We need a piece that sets the height of the main-axis reducer in a palletizing robot. The reducer has no main bearings, so its two halves take their spacing from the parts round them.

Take the base's deck as datum. The seat for the reducer's case is nominally 210 mm above it, and the reducer needs 209 mm from output face to case seat. Castings and ring vary, so fitters correct the difference in steps of 0.05 mm.

The output's face is 490 mm across, with a 200 mm pilot that enters a 201 mm bore in the deck. Twelve M20 screws on a 410 mm circle, the first at 15°, pass through 22 mm holes. The output is moved sideways within the pilot's play before tightening. The joint holds 30 kN m by friction. Damp can collect on the deck. One per robot, 30 a year.

The nominal gap is 210 − 209 = 1 mm, so this is a flat ring 1 mm thick, with other thicknesses chosen at assembly.

It must carry the clamping force of all twelve screws without settling. I therefore cover nearly the whole face: 486 mm outside, 2 mm inside the reducer's edge all round, and 201 mm inside, like the deck's bore. At 30 kN m each screw position passes 30,000 / (12 × 0.205) = 12.2 kN by friction, so the faces stay bare and flat.

Stainless steel 304 needs no coating against the damp, and there is no paint to creep under the screws. Laser cutting gives ring and holes in one setting, at any of the thicknesses. Ordinary sheet isn't stocked in steps of 0.05 mm, and at 1 mm its own thickness can be off by about that much. I therefore take precision-rolled strip, and make up the heights between its gauges from two rings: 0.8 + 0.15 gives 0.95 mm, and 0.8 + 0.25 gives 1.05 mm. Each ring is deburred and measured before it goes in.

The twelve holes are 22 mm, as in the reducer, so the shim leaves the screws their play while the output is trued.

The part in CadQuery (millimetres):

```python
"""J1 shim."""

import cadquery as cq

TRUING = 1  # play round the pilot of a piece that is trued before it is screwed down
J1_SHIM = 1
CLEARANCE = {3: 3.4, 4: 4.5, 6: 6.6, 8: 9, 10: 11, 12: 13.5, 16: 17.5, 20: 22, 24: 25}
J1_RV = dict(carrier=490, pilot=200, output_r=205, outputs=12)


def make_j1_shim():
    """Under the J1 reducer."""
    return (
        cq.Workplane("XY")
        .circle((J1_RV["carrier"] - 4) / 2)
        .circle((J1_RV["pilot"] + TRUING) / 2)
        .polarArray(J1_RV["output_r"], 15, 360, J1_RV["outputs"])
        .circle(CLEARANCE[20] / 2)
        .extrude(J1_SHIM)
    )


result = make_j1_shim()
```
